The lower body of a hospital robot floats as one ring, so that any bump trips a switch. Four equal corners join its flat sides. Datum: the corner's vertical axis and the ring's top.

- The sides meet at right angles. Their outer faces lie 75 mm from the axis at the top and lean in 14 mm over the full 237 mm of height. They end 2 mm short of the corner.
- A bracket plate lies 126 mm below the top, with M5 threads 41 mm from the axis, 22.5° either side of the middle.
- A steel link, 10 mm wide, ties the top to both sides; M3 threads 65 mm from the axis, at ±16°.
- A switch plunger stands 0.5 mm off the inside, 151 mm below the top; the switch adjusts by 2.5 mm.
- A fixed floor passes 3 mm above.
- Kicks of 150 N; daily disinfectant.
- 240 a year.

With four equal corners a robot, 240 pieces a year share one cavity, so an injection mould in ABS pays. It also gives what a formed sheet cannot: a shelf on the inside.

The body is a quarter cone, 75 mm in radius at the top and 61 at the foot, with a 3 mm wall. It is pulled out of the mould along its middle line, because rim and shelf both point inward and would lock in a vertical pull. The four screw holes run across this pull, so they are drilled in a jig after moulding.

The rim turns in 15 mm at the top and gives the link a flat seat; its outer edge is rounded 4 mm. The shelf is flat below, where it lies on the bracket, and drafted 1.2° above. It is about 2.5 mm thick near the screws and grows to 3 mm at the wall, so slight sink marks may show outside.

The M5 screws get 6 mm holes, so that the corner can be set to even seams before they are tightened.

CAD program (CadQuery, mm):

```python
"""Skirt corner. Its axis is z and its middle line +x; z = 0 is the ground, and the ring's top lies at z = 262."""

from math import atan, cos, degrees, radians, sin, tan
import cadquery as cq


def polar(r, *angles):
    return [(r * cos(radians(a)), r * sin(radians(a))) for a in angles]


SKIRT_R = 75
SKIRT_Z0, SKIRT_Z1, SKIRT_IN = 25, 262, 14
SKIRT_LEAN = -degrees(atan(SKIRT_IN / (SKIRT_Z1 - SKIRT_Z0)))
COVER_T = 2
CORNER_T = 3
CORNER_RIM = 15
LUG_HOLES, LUG_T, LUG_DRAFT = polar(41, -22.5, 22.5), 2.5, 1.2
BOBBIN = (16, 30, 8)
BRACKET_T = 3
LINK_W = 10
LINK_R = SKIRT_R - CORNER_RIM + LINK_W / 2
RIM_HOLES = polar(LINK_R, -16, 16)
STEEL_T = 3
SHELF_Z = 100
SHELF_TOP = SHELF_Z + STEEL_T
CLEAR = {3: 3.4, 4: 4.5, 5: 5.5, 6: 6.6, 8: 9, 10: 10.5, 12: 12.5}
WIDE = {3: 4, 4: 4.8, 5: 6}  # for covers, which are set to their seams


def holes(d, spots, z, depth=8):
    return cq.Workplane("XY", origin=(0, 0, z)).pushPoints(spots).circle(d / 2).extrude(depth, both=True)


BRACKET_Z = SHELF_TOP + BOBBIN[1]
BRACKET_TOP = BRACKET_Z + BRACKET_T


def corner_radius(z):
    return SKIRT_R + (SKIRT_Z1 - z) * tan(radians(SKIRT_LEAN))


def quarter_cone(low, wall=0):
    """The corner's outside, filled to its axis and even about +x; with a wall, the room inside it."""
    top = SKIRT_Z1 - wall
    section = (
        cq.Sketch()
        .polygon([
            (0, low),
            (corner_radius(low) - wall, low),
            (corner_radius(top) - wall, top),
            (0, top),
            (0, low),
        ])
        .vertices(">X")
        .fillet(2 * COVER_T - wall)
    )
    return (
        cq.Workplane("XZ")
        .placeSketch(section)
        .revolve(90, (0, 0), (0, 1))
        .rotate((0, 0, 0), (0, 0, 1), -45)
    )


def corner_lug(z, t, tip, seat):
    """A shelf inside the corner, flat below and drafted above; it is t thick at x = seat"""
    top = lambda x: z + t + (x - seat) * tan(radians(LUG_DRAFT))
    return (
        cq.Workplane("XZ")
        .polyline([(tip, z), (SKIRT_R, z), (SKIRT_R, top(SKIRT_R)), (tip, top(tip))])
        .close()
        .extrude(SKIRT_R, both=True)
        .intersect(quarter_cone(SKIRT_Z0))
    )


def skirt_shell():
    """A moulded quarter cone with a rim, and a lug that lies on its bracket."""
    return (
        quarter_cone(SKIRT_Z0)
        .cut(quarter_cone(0, CORNER_T))
        .cut(holes(2 * (SKIRT_R - CORNER_RIM), [(0, 0)], SKIRT_Z1))
        .union(corner_lug(BRACKET_TOP, LUG_T, 29, 43))
        .edges()
        .filter(lambda e: abs(e.Center().z - BRACKET_TOP) < 2 * LUG_T and e.Length() > 90)
        .fillet(1)
    )


corner = (
    skirt_shell()
    .cut(holes(WIDE[5], LUG_HOLES, BRACKET_TOP))
    .cut(holes(CLEAR[3], RIM_HOLES, SKIRT_Z1))
)

result = corner
```
